- A small trim plate over a row of air holes in the white floor of a robot's body recess.
- Datum: the middle of the row of holes, on the body's centre line.
- The floor has eight 5 mm holes in a straight row across the robot, 8.5 mm apart.
- It is made in two halves; their 0.3 mm seam runs fore and aft through the datum.
- The floor is flat for 44 mm to each side and 15 mm forwards.
- The plate should hide the drilled edges and the seam there, and let the air through.
- It carries no load and stays indoors.
- Quantity: 120 a year.

Drilled holes in a painted shell look rough, and here a seam runs between them. I cover both with a plate laser-cut from 1.5 mm grey ABS, coloured through and bonded to both halves.

Its eight holes keep the 8.5 mm spacing but are 4 mm wide, so each overlaps the shell's hole by 0.5 mm all round and hides its edge. That leaves 4.5 mm of plastic between neighbours and about 100 mm² of open area in all.

The plate is 74 x 12 mm. The end holes keep 5.25 mm to the ends, and 3.5 mm of contact remains ahead of and behind the row for adhesive. It stays well inside the flat part of the floor, so it needs no bending. The corners have a 4 mm radius.

CAD program (build123d, mm):

```python
"""Grille."""

import math
from functools import cache
from build123d import *

BODY_FRONT = -197
TROUGH_Z = 250
TROUGH_SLOPE = 7
GRILLE_W, GRILLE_H, GRILLE_T, GRILLE_AT, GRILLE_HOLES, GRILLE_PITCH = 74, 12, 1.5, 21, 8, 8.5
RIGHT = (1, 0, 0)
UNDER = (Align.CENTER, Align.CENTER, Align.MAX)


def sin(angle):
    return math.sin(math.radians(angle))


def cos(angle):
    return math.cos(math.radians(angle))


def frame(point, way, across=None):
    """A place whose z points along way, and whose x along across."""
    return Location(Plane(origin=point, z_dir=way, x_dir=across))


def on(place, points, height=0, flip=False):
    """Places on the plane of another, at a height above it."""
    return [place * Pos(u, v, height) * Rot(180 * flip, 0, 0) for u, v in points]


def row(pitch, count):
    return [(k - (count - 1) / 2) * pitch for k in range(count)]


TROUGH = frame((0, BODY_FRONT, TROUGH_Z), (0, -sin(TROUGH_SLOPE), cos(TROUGH_SLOPE)), RIGHT)
GRILLE = TROUGH * Pos(0, GRILLE_AT)


def bore(origin, places, d, depth, above=0):
    """Round holes that go down from the places."""
    with Locations(*[origin.inverse() * p * Pos(0, 0, above) for p in places]):
        Cylinder(d / 2, depth + above, align=UNDER, mode=Mode.SUBTRACT)


GRILLE_VENTS = on(GRILLE, [(x, 0) for x in row(GRILLE_PITCH, GRILLE_HOLES)])


@cache
def make_grille():
    with BuildPart() as grille:
        with BuildSketch():
            RectangleRounded(GRILLE_W, GRILLE_H, 4)
        extrude(amount=GRILLE_T)
        bore(GRILLE, GRILLE_VENTS, 4, 0, above=GRILLE_T)
    return grille.part


result = make_grille()
```
